This elbow carries water at up to 1.6 MPa from a fire cannon's upper swivel into a return bend. The datum is the centre of its top face, z up. A housing sits there, with M8 tapped holes on 121 mm at 45 degrees and a 5 mm dowel at 210 degrees; from it a 108 mm sleeve projects 3 mm, to be sealed on its end. The outlet is at y −168, z −104, facing −y. It joins a bend of 78 mm outside and 68 mm bore, counterbored 72.1 by 3.2 mm, permanently and tight. A gauge and a drain valve, both G1/4, hang at y −135 and −88 with seats at z −158. A 3 kg control box hangs on a plate against y −14, by M8 screws at x −59, z −46 and −90. The gun hangs on the return bend, and its jet pushes back with 850 N, at any slope from 30 degrees up to straight down, in the plane y 0 and through x 120, z 11. The hall is unheated, so the bend must empty through the drain valve. 400 a year.

At 400 a year a bent, hollow piece with bosses suits sand casting in A356 round a bent core, which also welds well. The bend has 70 mm radius and 5 mm walls: 1.6 × 68 / (2 × 5) = 11 MPa. The jet's push passes the outlet's centre at up to 236 mm, and adds at most 850 × 236 / 19,700 mm³ = 10 MPa there.

Pressure out to the seal groove's 99.8 mm edge lifts the flange with 12.5 kN, or 3.1 kN on each of four M8 screws. The flange is 12 mm thick and swells only round those screws. Its back is milled flat for their heads.

The recess is 108.16 mm wide and 3.1 mm deep, so the housing seats on the flange and not on its sleeve. Because it faces up it would hold water; four 3 mm slots empty it and the groove into the bore.

The weld end has a bevel and a 3 mm lip of 72 mm, which centres the other bend and backs the root. Both ports open into the lowest straight run. The gauge hangs below the bore, where the drain valve can't empty it, so frost would burst a plain one. The gauge's designer is therefore asked for one with a diaphragm seal, filled with silicone oil and at most 60 mm wide, to clear the drain valve 47 mm away. No water then reaches its spring tube. The little that stands on the diaphragm can swell up into the empty bore, but if the narrow neck above it freezes first, it presses on the diaphragm instead. Until such a gauge has come through a frost test with its neck full, the gauge must come out before winter and a G1/4 plug go in. A cast lug, milled at y −14, takes the plate.

The part in CadQuery (millimetres):

```python
"""Pan elbow. Its origin is the brief's datum.

The flange face in the comments on sizes is that of the cannon's inlet, 226 mm above the datum; pan_drop, low_drop and the lug's heights are taken from there.
"""

import math
import cadquery as cq

pan_drop = 165  # flange face to the pan worm
tilt_side = 107  # jet line to the tilt worm
low_drop = 330  # flange face to the waterway's lowest centre line
pan_turn = 180
bore_d = 65
bend_bore = 68
pipe_d = 78
pan_bend_r = 70
weld_bevel = 2.5
cast_fillet = 4
edge_break = 1  # on the milled edges of the bends' flanges and bosses; wide enough for the scatter of their cast rims
weld_lip_d = 72
weld_lip = 3
gauge_y, gauge_boss_d, gauge_boss_h = -135, 28, 54  # the gauge can't drain, so it needs a diaphragm seal
drain_y = -88  # an automatic drain empties the bends when the pressure is off
gauge_thread = 13.157
lug_t, lug_x, lug_face, lug_top, lug_low = 14, -72, -44, -258, -332  # carries the box plate
lug_holes = [(-59, -272), (-59, -316)]
sleeve_d = 108
sleeve_low = -64
face_seal_r, face_seal_w, face_seal_depth, recess_play, recess_gap = 47.5, 4.8, 2.7, 0.16, 0.1
drain_w, drains = 3, 4  # the pan elbow's recess faces up: slots empty it and its seal groove into the bore
case_back = -61
case_neck_d = 134
housing_pcd, housing_screws, joint_flange_t, joint_hub, flange_back_d, ears_d = 121, 4, 12, 22, 104, 142  # M8, from the elbow's side
dowel_d = 5
dowel_seat = 7
dowel_angle = 30
box_back = -14
clear = {3: 3.4, 4: 4.5, 5: 5.5, 6: 6.6, 8: 9}


def turn(points, plane="XZ"):
    """Revolves a contour of (diameter, height) about the plane's y axis."""
    contour = [(d / 2, h) for d, h in points]
    return cq.Workplane(plane).polyline(contour).close().revolve(360, (0, 0, 0), (0, 1, 0))


def blend(body, low, high, r=cast_fillet):
    """Rounds the corner where the last feature met the casting, which lies between two points."""
    return body.edges(cq.selectors.BoxSelector(low, high, boundingbox=True)).fillet(r)


def polar(r, angle):
    return r * math.cos(math.radians(angle)), r * math.sin(math.radians(angle))


recess = case_back - sleeve_low + recess_gap
screw_angles = [(360 * k + 180) / housing_screws for k in range(housing_screws)]  # they straddle the bend


def flange_rim():
    """The flange's outline, which swells round the four screws."""
    neck_r, ear_r = case_neck_d / 2, (ears_d - housing_pcd) / 2
    lean = math.degrees(math.acos((neck_r - ear_r) / (housing_pcd / 2)))
    step = 360 / housing_screws

    def ear(screw, angle):
        (x, y), (dx, dy) = polar(housing_pcd / 2, screw), polar(ear_r, angle)
        return x + dx, y + dy

    rim = cq.Workplane("XY").moveTo(*polar(neck_r, screw_angles[0] - lean))
    for a in screw_angles:
        rim = (
            rim.lineTo(*ear(a, a - lean))
            .threePointArc(ear(a, a), ear(a, a + lean))
            .lineTo(*polar(neck_r, a + lean))
            .threePointArc(polar(neck_r, a + step / 2), polar(neck_r, a + step - lean))
        )
    return rim.close()


def flange_blank():
    plate = flange_rim().extrude(-joint_flange_t).faces("|Z").edges().chamfer(edge_break)
    hub = turn([
        (0, 0),
        (flange_back_d, 0),
        (flange_back_d, -joint_flange_t - 3.5),  # leaves a blunt edge
        (flange_back_d - 3, -joint_flange_t - 5),
        (pipe_d + 8, -joint_hub + 4.5),
        (pipe_d - 6, -joint_hub),
        (0, -joint_hub),
    ])
    return plate.union(hub)


elbow_top = case_back - pan_drop  # the pan elbow's own origin, below the flange face
elbow_low = -low_drop - elbow_top
weld_y = case_back - tilt_side
lug_mid = (lug_top + lug_low) / 2 - elbow_top
elbow_weld = cq.Plane(origin=(0, weld_y, elbow_low), xDir=(-1, 0, 0), normal=(0, 0, 1))  # its y axis points out of the pipe
elbow_ports = [
    cq.Plane(origin=(0, y, elbow_low - gauge_boss_h), xDir=(-1, 0, 0), normal=(0, 0, -1))
    for y in (gauge_y, drain_y)
]


def tube(d, past=0):
    """A bar along the elbow's centre line."""
    path = (
        cq.Workplane("YZ")
        .moveTo(0, past)
        .lineTo(0, elbow_low + pan_bend_r)
        .tangentArcPoint((-pan_bend_r, -pan_bend_r))
        .lineTo(weld_y - past, elbow_low)
    )
    start = cq.Plane(origin=(0, 0, past), xDir=(-1, 0, 0), normal=(0, 0, -1))
    return cq.Workplane(start).circle(d / 2).sweep(path)


def elbow_blank():
    body = tube(pipe_d).union(flange_blank())
    body = blend(body, (-45, -45, -joint_hub + 1), (45, 45, -joint_hub + 3))

    for port in elbow_ports:
        boss = cq.Workplane(port).circle(gauge_boss_d / 2).extrude(20 - gauge_boss_h)
        body = body.union(boss.faces("<Z").edges().chamfer(edge_break))
        y, z = port.origin.y, port.origin.z
        body = blend(body, (-20, y - 20, z + 8), (20, y + 20, z + 28))

    section = cq.Sketch().rect(lug_top - lug_low + 3, lug_t + 5).vertices().fillet(4)
    lug = (
        cq.Workplane("ZY", origin=(0, box_back - lug_t / 2 + 1, lug_mid))
        .placeSketch(section)
        .extrude(-lug_x, taper=1.2)
    )
    return blend(body.union(lug), (-45, -32, lug_mid - 43), (-15, -8, lug_mid + 41))


body = elbow_blank().cut(tube(bend_bore, 1))

# The seat of a gear housing: pilot recess, seal groove, dowel hole and four screw holes
pilot_d = sleeve_d + recess_play
seat = turn([
    (0, 0),
    (pilot_d + 1, 0),
    (pilot_d, -0.5),
    (pilot_d, -recess),
    (2 * face_seal_r + face_seal_w, -recess),
    (2 * face_seal_r + face_seal_w, -recess - face_seal_depth),
    (2 * face_seal_r - face_seal_w, -recess - face_seal_depth),
    (2 * face_seal_r - face_seal_w, -recess),
    (0, -recess),
])
screws = (
    cq.Workplane("XY")
    .pushPoints([polar(housing_pcd / 2, a) for a in screw_angles])
    .circle(clear[8] / 2)
    .extrude(-joint_flange_t)
)
dowel_at = polar(housing_pcd / 2, pan_turn + dowel_angle)
dowel = cq.Workplane("XY").center(*dowel_at).circle(dowel_d / 2).extrude(-dowel_seat)
dowel_pilot = cq.Workplane("XY").center(*dowel_at).circle((dowel_d - 0.2) / 2).extrude(-dowel_seat - 1)
body = body.cut(seat).cut(screws).cut(dowel).cut(dowel_pilot)

slot_l = face_seal_r - bore_d / 2
slots = (
    cq.Workplane("XY", origin=(0, 0, -recess))
    .polarArray(face_seal_r - slot_l / 2, 0, 360, drains)
    .rect(slot_l, drain_w)
    .extrude(-face_seal_depth)
)
body = body.cut(slots)

bevel = turn([(pipe_d - 2 * weld_bevel, 0), (pipe_d + 2, 0), (pipe_d + 2, -weld_bevel - 1)], elbow_weld)
lip = turn([(bend_bore, 0), (weld_lip_d, 0), (weld_lip_d, weld_lip), (bend_bore, weld_lip)], elbow_weld)
body = body.cut(bevel).union(lip)

lug_seat = (
    cq.Workplane("XY")
    .box(40, 6, lug_top - lug_low + 6, centered=(False, False, True))
    .translate((lug_face - 40, box_back, lug_mid))
)
lug_drill = (
    cq.Workplane("XZ", origin=(0, box_back, -elbow_top))
    .pushPoints(lug_holes)
    .circle(8 / 2)
    .extrude(lug_t + 2)
)
body = body.cut(lug_seat).cut(lug_drill)

for port in elbow_ports:
    body = body.cut(cq.Workplane(port).circle(gauge_thread / 2).extrude(25 - gauge_boss_h))

result = body
```
